- Purpose: rear wall of a hinged instrument box's lower half.
- Datum: middle of the upper rim, outer face. The box runs 85 mm to each side; the bottom panel lies 70 mm below.
- Two brass butt hinges, 25 mm long, centred 46.5 mm each side. Leaves 0.8 mm thick, reaching 8 mm from the pin; knuckle 3 mm. Pin level with the rim, 1 mm outside the outer face.
- Screws: 2 x 10 mm, two a leaf, 8 mm each side of hinge centre, 4 mm in from the outer face.
- The lid's rim must meet this one all round.
- End walls: 8 mm thick, flush with the box's ends, stopping 5 mm short of the outer face.
- Corner pins: 1.2 x 20 mm, lost heads 1.8 mm, two at each end of the wall, 4 mm in from the box's end, 10 and 60 mm below the rim.
- Inside: two floor blocks, one at each end of the box, from 10.5 mm in from the outer face; a guide block 30 x 20 mm, midway along the wall, its top flush with the rim.
- Worst pull: 25 N upward at each hinge.
- 300 a year, for use at sea.

For the rims to meet, each half of the box must swallow half the knuckle, so the hinge mortises are 1.5 mm deep. Each is 25.6 mm long and runs 7.3 mm in from the back face, 0.3 mm more than the leaf needs on each closed side. In a wall 10 mm thick that leaves 2.7 mm of wood, so the hinge can't be seen from inside. The inner corners keep a 1.3 mm radius for the cutter.

The material is mahogany, routed, with its grain along the wall, so the hinge screws bite into side grain. Prying about the leaf's inner edge puts about 33 N on each. Their pilots are 1.4 mm, 0.7 of the screw, and 10 mm deep.

Rebates 8 mm long and 5 mm deep take the end walls. Pins through the remaining 5 mm laps secure the corners.

CAD program (CadQuery, mm):

```python
"""Body back. Origin: middle of the lower edge, outer face; y runs up to the rim at 70, z out of the box."""

import cadquery as cq

LENGTH = 170
SEAM = 76  # height at which lid and body meet
PANEL = 6
WALL, END_T = 10, 8  # thickness of the fronts and backs, which take the screws, and of the ends
LAP = 5  # wood that a corner rebate leaves
BODY_H = SEAM - PANEL
CORNER_R = 1.5
EASE = 0.3  # bevel on the walls' outer edges
PIN_HEAD = 1.8
PIN_PILOT = 1
PIN_SEAT = 0.8
PIN_INSET = 10
PIN_X = (LENGTH - END_T) / 2
BODY_PINS = [(s * PIN_X, y) for s in (-1, 1) for y in (PIN_INSET, BODY_H - PIN_INSET)]
PIVOT_X = 46.5
HINGE_L = 25
HINGE_W = 16
KNUCKLE_D = 3
LEAF_HOLE_X = 5
LEAF_HOLE_Y = 8
HINGE_SCREW_L = 10
HINGE_PILOT = 1.4
HINGE_XS, HINGE_OUT = (-PIVOT_X, PIVOT_X), 1  # along the back; axis behind the back face
MORTISE_PLAY, MORTISE_R, MORTISE_H = 0.3, 1.3, KNUCKLE_D / 2  # half the shut hinge deep, so that the rims meet all round
MORTISE_L, MORTISE_W = HINGE_L + 2 * MORTISE_PLAY, HINGE_W / 2 - HINGE_OUT + MORTISE_PLAY
HINGE_PILOTS = [(x + s * LEAF_HOLE_Y, LEAF_HOLE_X - HINGE_OUT) for x in HINGE_XS for s in (-1, 1)]
BODY_RIM = cq.Plane(origin=(0, BODY_H, 0), xDir=(1, 0, 0), normal=(0, 1, 0))


def wall_section(height, thickness):
    return [(0, -thickness), (height, -thickness), (height, -EASE), (height - EASE, 0), (EASE, 0), (0, -EASE)]


def strip(length, height, thickness):
    return cq.Workplane("YZ").polyline(wall_section(height, thickness)).close().extrude(length / 2, both=True)


def long_wall(height, pins):
    # rebates for the ends
    rebates = (
        cq.Workplane("XZ")
        .pushPoints([(-PIN_X, -(WALL + LAP) / 2), (PIN_X, -(WALL + LAP) / 2)])
        .rect(END_T, WALL - LAP)
        .extrude(-height)
    )
    return (
        cq.Workplane("XZ")
        .center(0, -WALL / 2)
        .rect(LENGTH, WALL)
        .extrude(-height)
        .edges("|Y and >Z")
        .fillet(CORNER_R)
        .cut(rebates)
        .intersect(strip(LENGTH, height, WALL))
        .copyWorkplane(cq.Workplane("XY"))
        .pushPoints(pins)
        .cboreHole(PIN_PILOT, PIN_HEAD, PIN_SEAT)
    )


mortises = (
    cq.Workplane(BODY_RIM)
    .pushPoints([(x, 0) for x in HINGE_XS])
    .rect(MORTISE_L, 2 * MORTISE_W)
    .extrude(-MORTISE_H)
    .edges("|Y")
    .fillet(MORTISE_R)
)

result = (
    long_wall(BODY_H, BODY_PINS)
    .cut(mortises)
    .copyWorkplane(cq.Workplane(BODY_RIM).workplane(offset=-MORTISE_H))
    .pushPoints(HINGE_PILOTS)
    .hole(HINGE_PILOT, HINGE_SCREW_L)
)
```
